Design the core of a light wheel: it joins two thin wheel plates to two ball bearings. The plates are 1 mm thick, lie 7 mm apart inside, and each has a 21 mm hole.

The bearings measure 10 x 19 x 5 mm, with 16.8 mm shields and a static rating of 840 N each. Their outer rings turn with the wheel. On the outside of each plate, a cover leaves a space 21.4 mm across and 1.1 mm deep.

A knock on the rim brings 2.5 N m of tilting into the hub, and a hard landing 30 N across it. The wheel runs beside a propeller, so it must turn true. Use is indoors on dusty floors, and we build ten vehicles with two wheels each a year.

For the wheel to run true, the plates' seats and the bearings' seats must share one axis. That calls for turning, and 6061 bar is ample for the load. Both spigots, the land and one bearing seat are cut in a single chucking. For the other seat the sleeve is turned round, held by its middle in soft jaws, and its free spigot clocked to within 0.01 mm.

The middle is 23 mm across and 7 mm long, so its shoulders hold the plates apart. A spigot of 20.85 mm passes through each plate with 0.15 mm of play. The whole is 11 mm long and stands 1 mm proud on each side, within the covers' 1.1 mm.

That length holds two 5 mm bearings and a 1 mm land between them. Their rows are then 6 mm apart, and 2.5 N m puts 417 N on each, half its rating. The land's bore is 17 mm, so it touches the outer rings but not the 16.8 mm shields.

The outer rings turn under a steady load, so they must be tight: the seats are 18.99 mm. Chamfers of 0.3 mm help the rings in.

The part in build123d (millimetres):

```python
"""Hub sleeve."""

from build123d import *

LEAD_IN = 0.3
COLUMN_L = 7
SLEEVE_D, HUB_BORE, SPIGOT_PLAY = 23, 21, 0.15
BEARING_D = 19
BEARING_W = 5
SEAT_BORE = BEARING_D - 0.01
LAND_W, LAND_BORE = 1, 17  # the shoulder between the outer rings
HUB_W = 2 * BEARING_W + LAND_W
SIDES = (1, -1)

with BuildPart() as sleeve:
    Cylinder(SLEEVE_D / 2, COLUMN_L)
    Cylinder((HUB_BORE - SPIGOT_PLAY) / 2, HUB_W)  # a spigot through each wheel plate
    Hole(LAND_BORE / 2)
    with Locations(*[(0, 0, s * (LAND_W + BEARING_W) / 2) for s in SIDES]):
        Cylinder(SEAT_BORE / 2, BEARING_W, mode=Mode.SUBTRACT)  # seats of two 6800 bearings
    ends = sleeve.edges().filter_by(GeomType.CIRCLE).group_by(Axis.Z)
    chamfer(ends[0] + ends[-1], LEAD_IN)

result = sleeve.part
```
